The front wheels of a robotic mower carry free-turning rollers round their rims, so that they drive forward but slip sideways over grass. This is the soft tread of one roller; with 32 in each mower, 640,000 are needed a year.

It grips a hard nylon core that is 12 mm across at its middle, 11.5 mm at its ends and 43.2 mm long. The core's axis lies 74 mm from the wheel's axle, at right angles to it, and the wheel must roll as a true circle of 87 mm radius. The wheel's spokes stand 22 mm to each side of the roller's middle. One roller at a time may carry the whole wheel: 54 N at rest and about 160 N in a knock. It has to hold on wet turf and bear stone paths, sun and frost.

Grip and wear together suggest TPU, which can also be injected straight over the nylon core. That saves gluing 640,000 sleeves. The mould splits along the axis, so the grooves come free without slides.

The outside is a barrel whose curve is the wheel's own 87 mm circle: 13 mm in radius at the middle and 10.7 mm near the ends. A straight cylinder would ride on its ends, which would stand 2.5 mm outside that circle.

Six grooves, 2 mm deep, divide it into seven ribs that bite into turf when the wheel drives. They widen outward, for release and to shed mud. At least 3.7 mm of TPU stays under them, so no groove cuts through to the core.

The tread is 42 mm long. The core stands out 0.6 mm at each end, so that hard nylon, and not the soft tread, runs against the spokes.

The part in build123d (millimetres):

```python
"""Roller tread."""

from functools import cache
from math import radians, sin, sqrt, tan
from build123d import *

FRONT_R = 87
ROLLER_AXIS_R = 74
ROLLER_L = 42
ROLLER_RIBS = 7
ROLLER_CORE_D = 12


def outline(points, z=0):
    """A closed wire through (x, y), or (x, y, corner radius)."""
    spots, corners, edges = [Vector(p[0], p[1], z) for p in points], [], []
    for k, (p, spot) in enumerate(zip(points, spots)):
        if len(p) < 3 or not p[2]:
            corners.append([spot])
            continue
        back, on = (spots[k - 1] - spot).normalized(), (spots[(k + 1) % len(spots)] - spot).normalized()
        half = radians(back.get_angle(on)) / 2
        corners.append([spot + back * (p[2] / tan(half)), spot + (back + on).normalized() * (p[2] / sin(half) - p[2]), spot + on * (p[2] / tan(half))])
    for corner, following in zip(corners, corners[1:] + corners[:1]):
        edges += [Edge.make_three_point_arc(*corner)] if len(corner) == 3 else []
        edges.append(Edge.make_line(corner[-1], following[0]))
    return Wire(edges)


def turned(profile):
    """A solid of revolution about z, from (radius, z) or (radius, z, corner radius)."""
    return Solid.revolve(Plane.XZ * Face(outline(profile)), 360, Axis.Z)


def core_profile():
    end, r = ROLLER_L / 2 + 0.6, ROLLER_CORE_D / 2
    return [(r - 0.25, -end), (r, 0), (r - 0.25, end)]


@cache
def make_roller_tread():
    barrel = lambda z: sqrt(FRONT_R ** 2 - z ** 2) - ROLLER_AXIS_R
    end, pitch = ROLLER_L / 2, ROLLER_L / ROLLER_RIBS
    with BuildPart() as tread:
        with BuildSketch(Plane.XZ):
            with BuildLine():
                ThreePointArc((barrel(end - 1), 1 - end), (barrel(0), 0), (barrel(end - 1), end - 1))
                Polyline((barrel(end - 1), end - 1), (8.4, end - 0.1), (3, end), (3, -end), (8.4, 0.1 - end), (barrel(end - 1), 1 - end))
            make_face()
            for z in (pitch * (k - ROLLER_RIBS / 2) for k in range(1, ROLLER_RIBS)):
                add(Face(outline([(barrel(z) - 2, z - 0.6), (15, z - 1.7), (15, z + 1.7), (barrel(z) - 2, z + 0.6)])), mode=Mode.SUBTRACT)
        revolve(axis=Axis.Z)
        add(turned([*core_profile(), (0, end + 0.6), (0, -end - 0.6)]), mode=Mode.SUBTRACT)
    return tread.part


result = make_roller_tread()
```
